- Closes the front of a humanoid robot's left forearm, over the hand's servo.
- Datum: the forearm's axis, and the output face of the roll drive above it; d is the distance down from that face.
- An aluminium web runs down the axis from a flange 44 across at d 0 to 5. Beside the servo it reaches 19 mm forward of the axis. Its outer face lies 3 mm outward of the axis, with M3 threads 7 mm in front of the axis at d 85 and d 107.
- The servo and its drum fill d 12 to 66. They reach 24.2 mm inward, 15 mm outward and 10 mm forward of the axis. The servo gets warm.
- The drive's case, 56 across, begins 6 mm above the datum and stands still while the cover turns with the forearm, 105 degrees each way.
- A wrist ring, 43 across, begins at d 123.
- A matching back half meets this one in the plane through the axis.
- Load: handling and knocks only.
- Needed: 50 a year.

Two screws, a deep servo and a turning neighbour settle this shell. It is sintered from PA12 and painted. At 50 a year that needs no mould, and the posts come with the wall.

The wall is 2.2 mm. Beside the drum the cover is 56 mm wide, so its inside lies 25.8 mm from the axis and clears the drum's screw by 1.6 mm. Below the servo it narrows to 44 mm, close to the wrist ring's 43.

It runs from 2 mm above the datum to d 121. That leaves 4 mm to the drive's case, which turns relative to it, and 2 mm to the wrist ring. Two 9.5 mm posts reach the web from the outer side, and their screws sit in 6.4 mm wells.

A slot 38 by 4 mm beside the servo's upper end lets warm air out. A panel sunk 0.8 mm, two grooves, two ring lines and half of a raised disc on each side dress the surface.

The part in CadQuery (millimetres):

```python
"""Left forearm cover front.

The origin lies where the elbow's axis crosses the forearm's, 98 mm above the brief's datum: d = -98 - z. x points outward, y to the back.
"""

import math
import cadquery as cq

ROLL_DROP = 98
FOREARM = 245
CLEAR = {2: 2.4, 3: 3.4, 4: 4.5, 5: 5.5}
ARM_WEB = 3
ARM_POST_Y = 7
FOREARM_POSTS = (-183, -205)
FOREARM_PANEL = (-16, 16, -148, -120, 4)
WRIST_DISC = (28, -181)
FOREARM_LINES = (-158, -218)
FOREARM_GROOVE = (20, (-146, -119))  # one on each side of the panel: x, and its ends
CUFF_L = 24
POST_D = 9.5
POST_FLOOR = 2
RELIEF = 0.8
FOREARM_COVER = [(-226, 22, -22, 22, 2.2), (-202, 22, -22, 22, 2.6), (-192, 25, -23, 23, 2.6), (-180, 26, -23, 23, 2.6), (-168, 24, -23, 23, 2.8), (-158, 24, -24, 24, 3), (-146, 28, -30, 30, 4), (-116, 28, -29, 29, 4), (-104, 27.5, -27.5, 27.5, 2.4), (-92, 27, -27, 27, 2.2)]


def eased(keys, rows, at):
    """The row at a key, on curves that pass through the rows and never overshoot them."""
    k = min(max(sum(key <= at for key in keys) - 1, 0), len(keys) - 2)
    h = keys[k + 1] - keys[k]
    t = min(max((at - keys[k]) / h, 0), 1)

    def slope(j, i):
        p, q = ((rows[n + 1][i] - rows[n][i]) / (keys[n + 1] - keys[n]) for n in (max(j - 1, 0), min(j, len(keys) - 2)))
        return 2 * p * q / (p + q) if p * q > 0 else 0

    return [(1 + 2 * t) * (1 - t) ** 2 * a + t * (1 - t) ** 2 * h * slope(k, i) + t * t * (3 - 2 * t) * b + t * t * (t - 1) * h * slope(k + 1, i) for i, (a, b) in enumerate(zip(rows[k], rows[k + 1]))]


def sections(rows, inset, step):
    """Evenly spaced rows (z, x0, x1, y0, y1, fullness), set in from the surface by inset."""
    rows = [(z, -x, x, y0, y1, n) for z, x, y0, y1, n in rows]
    run = [0]
    for a, b in zip(rows, rows[1:]):
        run.append(run[-1] + math.hypot(b[0] - a[0], max(abs(b[i] - a[i]) for i in range(1, 5))))
    count, out = max(round(run[-1] / step), 10), []
    for k in range(count + 1):
        a, row, b = (eased(run, rows, run[-1] * k / count + d) for d in (-4, 0, 4))
        flare = [(-1) ** i * (b[i] - a[i]) / (b[0] - a[0]) for i in range(1, 5)]
        rise = inset * math.sin(math.atan(sum(flare) / 4))
        out.append((row[0] + rise, *(row[i] + (-1) ** i * (s * rise - inset * math.hypot(1, s)) for i, s in enumerate(flare, 1)), row[5]))
    low, high = rows[0][0] + inset, rows[-1][0] - inset
    inner = [r for r in out[1:-1] if low + 0.5 < r[0] < high - 0.5]
    return [(low, *out[out.index(inner[0]) - 1][1:]), *inner, (high, *out[out.index(inner[-1]) + 1][1:])]


def sculpt(rows, inset=0.0, step=5, points=24):
    """A smooth solid along z through the rows."""
    wires = []
    for z, x0, x1, y0, y1, n in sections(rows, inset, step):
        ring = []
        for k in range(points):
            t = math.tau * k / points
            u, v = -math.sin(t), math.cos(t)
            r = (abs(u) ** n + abs(v) ** n) ** (-1 / n)
            ring.append(cq.Vector((x0 + x1 + (x1 - x0) * r * u) / 2, (y0 + y1 + (y1 - y0) * r * v) / 2, z))
        edge = cq.Edge.makeSpline(ring, periodic=True, parameters=list(range(points + 1)))
        wires.append(cq.Wire.assembleEdges([edge]))
    return cq.Workplane(obj=cq.Solid.makeLoft(wires))


shell = sculpt(FOREARM_COVER)

# panel, grooves and lines, sunk into the surface
sunk = sculpt(FOREARM_COVER, RELIEF)
x0, x1, z0, z1, r = FOREARM_PANEL
panel = (
    cq.Workplane("XZ")
    .center((x0 + x1) / 2, (z0 + z1) / 2)
    .rect(x1 - x0, z1 - z0)
    .extrude(40)
    .edges("|Y")
    .fillet(r)
)
groove_x, (g0, g1) = FOREARM_GROOVE
grooves = [
    cq.Workplane("XZ").center(x, (g0 + g1) / 2).slot2D(g1 - g0 + 2, 2, 90).extrude(40)
    for x in (-groove_x, groove_x)
]
lines = [
    cq.Workplane("XY", origin=(0, 0, z)).rect(80, 80).extrude(1.5)
    for z in FOREARM_LINES
]
for recess in (panel, *grooves, *lines):
    shell = shell.cut(recess.cut(sunk))

# wrist discs
disc = (
    cq.Workplane("YZ", origin=(20, 0, WRIST_DISC[1]))
    .circle(WRIST_DISC[0] / 2)
    .extrude(7.5)
    .faces(">X")
    .chamfer(1)
)
shell = shell.union(disc).union(disc.mirror("YZ"))

# the room inside, leaving screw posts that stand on the frame
seats = [(-ARM_POST_Y, z) for z in FOREARM_POSTS]
posts = cq.Workplane("YZ", origin=(ARM_WEB, 0, 0)).pushPoints(seats).circle(POST_D / 2).extrude(150)
screws = cq.Workplane("YZ", origin=(ARM_WEB, 0, 0)).pushPoints(seats).circle(CLEAR[3] / 2).extrude(3)
heads = cq.Workplane("YZ", origin=(ARM_WEB + POST_FLOOR, 0, 0)).pushPoints(seats).circle(6.4 / 2).extrude(150)
room = sculpt(FOREARM_COVER, 2.2).cut(posts)
shell = shell.cut(room).cut(screws).cut(heads)

# vent
vent = cq.Workplane("XZ").center(0, -112).slot2D(38, 4).extrude(40, both=True)
shell = shell.cut(vent)

# the front half, between the cuff and the elbow
low, high = CUFF_L - FOREARM + 2, -ROLL_DROP + 2
front = cq.Workplane("XY", origin=(0, -50, low)).box(100, 100, high - low, centered=(True, True, False))

result = shell.intersect(front)
```
